A gearmotor turns the track sprocket of a model excavator, but their axes can lie up to 0.4 mm apart in any direction. This piece passes the torque between them without side force. Datum: floor of the hub's slot, on the axis.
- Hub: a slot 17.08 mm wide and 3.2 mm deep across its end face. The face is a ring, 24.4 mm inside and 30 mm outside.
- Motor side: a tongue 4.5 mm thick and 3 mm high stands up from the slot's floor. It is cut from a round of 8.5 mm, and lies at right angles to the slot.
- A cap closes the end, with a bore of 30.8 mm and a ledge 3.4 mm above the slot's floor.
- Torque: 3 N m, both ways, at 16 rpm.
- Greased and enclosed. 600 a year.

An offset in any direction can be split into two slides at right angles, so this is the middle disc of an Oldham coupling. It is 17 mm across two flats, which slide along the hub's slot, and its own slot lets the tongue slide the other way. Both fits have 0.08 mm of play, which keeps the backlash small.

The disc's round ends are 29.4 mm across in a 30.8 mm bore, so it can move 0.7 mm each way. The slot is 11.2 mm long for an 8.5 mm tongue, with corners of 1.7 mm radius that the cutter leaves and the tongue does not reach. At 3 mm thick it stays 0.4 mm under the cap's ledge.

The tongue bears on only 7.2 mm of flat length. The peak pressure is 6 x 3000 / (3 x 7.2 x 7.2), or about 116 MPa. That calls for a medium-carbon steel such as C45. Outline and slot are milled from flat bar in one clamping, so they stay square to each other.

The model, in CadQuery:

```python
"""Coupling slider."""

import cadquery as cq

TONGUE_W = 4.5
SLIDER_D = 29.4
SLIDER_W = 17
SLIDER_H = 3
SLIDER_SLOT_L = 11.2
SLIDER_SLOT_R = 1.7
SLIDER_PLAY = 0.04


def double_d(diameter, flats, height):
    """A disc with two flats along x."""
    return (
        cq.Workplane("XY")
        .circle(diameter / 2)
        .extrude(height)
        .intersect(cq.Workplane("XY").rect(diameter + 2, flats).extrude(height))
    )


def slider_slot():
    return (
        cq.Workplane("XY")
        .rect(TONGUE_W + 2 * SLIDER_PLAY, SLIDER_SLOT_L)
        .extrude(SLIDER_H)
        .edges("|Z")
        .fillet(SLIDER_SLOT_R)
    )


def make_coupling_slider():
    """The middle of an Oldham coupling: it slides one way in the hub and the other way on the shaft's tongue, and so takes up 0.4 of offset."""
    return double_d(SLIDER_D, SLIDER_W, SLIDER_H).cut(slider_slot())


result = make_coupling_slider()
```
